The axles of a rail cart are set level and parallel when the cart is built, and again when wheels are changed. Each bearing box has one level and one upright foot, both bolted to milled pads. Something between foot and pad must allow the adjustment.
- Range: 0 to 2 mm at each foot, 1 mm as a rule. The two boxes of an axle are 1,240 mm apart.
- Pads: 70 wide. From the axis of the M24 bolt they reach 32 one way, and 208 (level) or 178 (upright) the other.
- Load: up to 92 kN on a level foot.
- Damp floors, and years between changes.
- It must not work its way out under vibration.
- 480 a year, one kind for all feet.

A plain sheet of the pad's outline does this, laser-cut from 1 mm stainless. Rust under a foot would change the very height that the shim sets, and stainless needs no paint, which would creep under load.

One sheet under an upright foot moves that end of the axle by 1 mm in 1,240, or 0.8 mm per metre of skew. On a level foot it shifts the height of that end by 1 mm, and that of the wheel, which sits further in, by 0.9 mm.

It measures 240 × 70, the full level pad, so 92 kN presses with less than 6 MPa on average. On the shorter upright pad it stands over by 30, which does no harm and saves a second kind.

The hole is closed and only 24.5 wide, so the M24 bolt keeps the shim in place. A slot would let it be slipped in beside the bolt, but also let it creep out. The price is that the bolt must be drawn to change it.

CAD program (FreeCAD, mm):

```python
"""Seat shim."""

import FreeCAD as App
import Part
from FreeCAD import Vector

CLEAR = {3: 3.4, 4: 4.5, 5: 5.5, 6: 6.6, 8: 9, 10: 11, 12: 13.5, 16: 17.5, 24: 26}  # ISO 273
SEAT_BOLT = 150  # from the axle, along each foot
SEAT_PAD = (240, 70, 6)
SHIM_T, SHIM_HOLE = 1, 24.5  # a pack of 0 to 2 sets the wheel's height and the axle's skew
HOUSING_REACH = 182


def foot_outline(length=SEAT_PAD[0], hole=CLEAR[24]):
    """What lies under a foot of the bearing box, about its bolt."""
    x = HOUSING_REACH - SEAT_BOLT
    y = SEAT_PAD[1] / 2
    pad = Part.Face(Part.makePolygon([
        Vector(x - length, -y, 0),
        Vector(x, -y, 0),
        Vector(x, y, 0),
        Vector(x - length, y, 0),
        Vector(x - length, -y, 0),
    ]))
    bolt = Part.Face(Part.Wire(Part.makeCircle(hole / 2)))
    return pad.cut(bolt).Faces[0]


outline = foot_outline(hole=SHIM_HOLE).translated(Vector(0, 0, -SHIM_T / 2))
shim = outline.extrude(Vector(0, 0, SHIM_T))

result = shim
Part.show(result)
```
